This is the front end plate of a 60 mm square servo motor. It bolts to the machine and holds the main bearing. Datum: mounting face, positive toward the output.

- Machine: 50 mm pilot bore, deeper than the 3 mm pilot that enters it; four M5 screws on a 70 mm circle at 45°, their 8.5 mm heads behind the plate.
- Bearing: 35 mm outside, 11 wide, from -9.5 to +1.5. Its outer ring is 2.2 mm thick at the face.
- Retaining plate: 46.5 mm across, 1.5 thick, flush at +3; four M2 x 6 screws at radius 19.7, at 0°, 90°, 180° and 270°.
- Motor body: face at -9, 40 H7 register 2.2 deep. Four M3 cap screws at radius 30, at 32°, 148°, 212° and 328°; heads 5.5 x 3, below the mounting face.
- Loads: 460 N across and 138 N along at the bearing.
- 45 W of heat passes to the machine.
- 50,000 a year.

The plate must locate a bearing accurately and pass 45 W, at 50,000 a year. Die-cast A380 does both, with machining only where parts meet. Pilot, mounting face and bearing bore are turned in one chucking, so the shaft runs true to the machine.

A 1.5 mm lip with a 30 mm bore stops the bearing and touches only its outer ring. The retainer's recess floor lies 0.15 mm below the bearing's face, so the plate clamps the ring before it bottoms.

The plate is 7 mm thick. A 2 mm step behind it has cut-back corners that clear the M5 heads. Counterbores 4.2 mm deep sink the M3 heads and leave 4.8 mm under them. Eight cored pockets, 6 mm deep, thin the casting between 3 mm ribs. Four of the ribs back the M2 threads. The outside parts at -4.5 with 1.5° of draft each way.

CAD program (CadQuery, mm):

```python
"""Flange."""

import math
import cadquery as cq

STEP_SECTION = (30, 19.2, 21.1)
EDGE_R = 1  # along the flats
ROOT_R = 3  # in the corner recesses
LEAD_IN = 0.4  # chamfer of bores and spigots
CAST_DRAFT = 1.5
CORE_DRAFT = 4
FLANGE_SIDE = 60
FLANGE_R = 3
FLANGE_T = 7
FLANGE_PARTING = -4.5
FLANGE_EDGE = 0.6
PILOT_D, PILOT_H = 49.99, 3
MOUNT_CIRCLE, MOUNT_HOLE = 70, 5.8
LIP_BORE = 30  # lip and retainer touch the outer ring only
REGISTER_D = 40  # H7 at both ends of the body
SPIGOT_D = REGISTER_D - 0.02
POCKET_RADII = (21, 26.2)  # cored between the ribs
FLANGE_POCKETS, FLANGE_RIB, FLANGE_POCKET_DEPTH = 8, 3, 6
BODY_FRONT = -9
M3_CLEAR = 3.4
TIE_R, TIE_ANGLES = 30, (32, 148, 212, 328)
TIE_SEAT = -4.2
TIE_COUNTERBORE = 6
BEARING_6202 = (15, 35, 11, 21.4)  # bore, outside, width, inner ring's outside; shielded, clearance C3; 20,000 h under 460 N across and 138 N along
FRONT_BEARING_Z = -9.5
FRONT_BEARING_FACE = FRONT_BEARING_Z + BEARING_6202[2]
FRONT_BOSS_END = -11
RETAINER_D = 46.5
RETAINER_RECESS_D, RETAINER_FLOOR = RETAINER_D + 0.2, FRONT_BEARING_FACE - 0.15  # the narrowest bearing still stands proud of the floor
RETAINER_SCREW_R = 19.7
RETAINER_THREAD_L, RETAINER_DRILL_L = 5, 6


def level(z):
    return cq.Workplane("XY", origin=(0, 0, z))


def polar(r, degrees):
    return r * math.cos(math.radians(degrees)), r * math.sin(math.radians(degrees))


def slope(degrees):
    return math.tan(math.radians(degrees))


TIE_HOLES = [polar(TIE_R, angle) for angle in TIE_ANGLES]
RETAINER_HOLES = [polar(RETAINER_SCREW_R, 90 * k) for k in range(4)]
MOUNT_HOLES = [polar(MOUNT_CIRCLE / 2, 45 + 90 * k) for k in range(4)]


def turned(points):
    """Half section (radius, z), revolved about Z."""
    return cq.Workplane("XZ").polyline(points).close().revolve()


def frame_section(section, inset=0.0):
    """A square with recessed corners."""
    flat, half, root = section[0] - inset, section[1] - inset, section[2] - 0.85 * inset
    corner = [(flat, half), (root, root), (half, flat)]
    points = corner + [(-y, x) for x, y in corner] + [(-x, -y) for x, y in corner] + [(y, -x) for x, y in corner]
    reach = root + 0.5
    roots = cq.selectors.BoxSelector((-reach, -reach, -1), (reach, reach, 1))
    return (
        cq.Sketch()
        .polygon(points + points[:1])
        .vertices(roots)
        .fillet(ROOT_R + inset)
        .reset()
        .vertices(">X or <X or >Y or <Y")
        .fillet(EDGE_R)
        .reset()
    )


def drafted(section, start, end, angle):
    """A section drawn from one level to another, narrowing on its way."""
    return level(start).placeSketch(section).extrude(end - start, taper=angle)


def cored_pockets(count, rib, face, floor):
    """Ring-shaped pockets between radial ribs, from just outside a face down to a rounded floor."""
    section = (
        cq.Sketch()
        .circle(POCKET_RADII[1])
        .circle(POCKET_RADII[0], mode="s")
        .parray(POCKET_RADII[0], 0, 360, count)
        .rect(POCKET_RADII[0], rib, mode="s")
        .reset()
        .vertices()
        .fillet(2)
        .reset()
    )
    return drafted(section, face - 1, floor, CORE_DRAFT).faces(">Z").edges().fillet(1)


def flange_plate():
    """The square plate with its step and cored pockets."""
    square = cq.Sketch().rect(FLANGE_SIDE, FLANGE_SIDE).vertices().fillet(FLANGE_R).reset()
    step = frame_section(STEP_SECTION, inset=(FLANGE_T + FLANGE_PARTING) * slope(CAST_DRAFT))
    return (
        drafted(square, FLANGE_PARTING, 0, CAST_DRAFT)
        .union(drafted(square, FLANGE_PARTING, -FLANGE_T, CAST_DRAFT))
        .faces(">Z")
        .edges()
        .chamfer(FLANGE_EDGE)
        .union(drafted(step, -FLANGE_T, BODY_FRONT, CAST_DRAFT), clean=False)
        .cut(cored_pockets(FLANGE_POCKETS, FLANGE_RIB, BODY_FRONT, BODY_FRONT + FLANGE_POCKET_DEPTH), clean=False)
    )


def flange_bore():
    """(radius, z) of the retainer's recess, the bearing bore and the lip, from the pilot's end."""
    recess, bore = RETAINER_RECESS_D / 2, BEARING_6202[1] / 2
    return [(recess, PILOT_H), (recess, RETAINER_FLOOR), (bore + LEAD_IN, RETAINER_FLOOR), (bore, RETAINER_FLOOR - LEAD_IN),
            (bore, FRONT_BEARING_Z), (LIP_BORE / 2, FRONT_BEARING_Z), (LIP_BORE / 2, FRONT_BOSS_END)]


pilot = turned([(0, 0), (PILOT_D / 2, 0), (PILOT_D / 2, PILOT_H - LEAD_IN), (PILOT_D / 2 - LEAD_IN, PILOT_H), (0, PILOT_H)])
spigot = turned([(0, BODY_FRONT), (SPIGOT_D / 2, BODY_FRONT), (SPIGOT_D / 2, FRONT_BOSS_END + LEAD_IN),
                 (SPIGOT_D / 2 - LEAD_IN, FRONT_BOSS_END), (0, FRONT_BOSS_END)])
bore = turned([(0, PILOT_H), *flange_bore(), (0, FRONT_BOSS_END)])

flange = (
    flange_plate()
    .union(pilot, clean=False)
    .union(spigot, clean=False)
    .cut(bore, clean=False)
    .copyWorkplane(level(0))
    .pushPoints(MOUNT_HOLES)
    .hole(MOUNT_HOLE, clean=False)
    .copyWorkplane(level(0))
    .pushPoints(TIE_HOLES)
    .cboreHole(M3_CLEAR, TIE_COUNTERBORE, -TIE_SEAT, clean=False)
    .copyWorkplane(level(RETAINER_FLOOR))
    .pushPoints(RETAINER_HOLES)
    .hole(2, RETAINER_THREAD_L, clean=False)  # M2
    .copyWorkplane(level(RETAINER_FLOOR))
    .pushPoints(RETAINER_HOLES)
    .hole(1.6, RETAINER_DRILL_L, clean=False)
)

result = flange
```
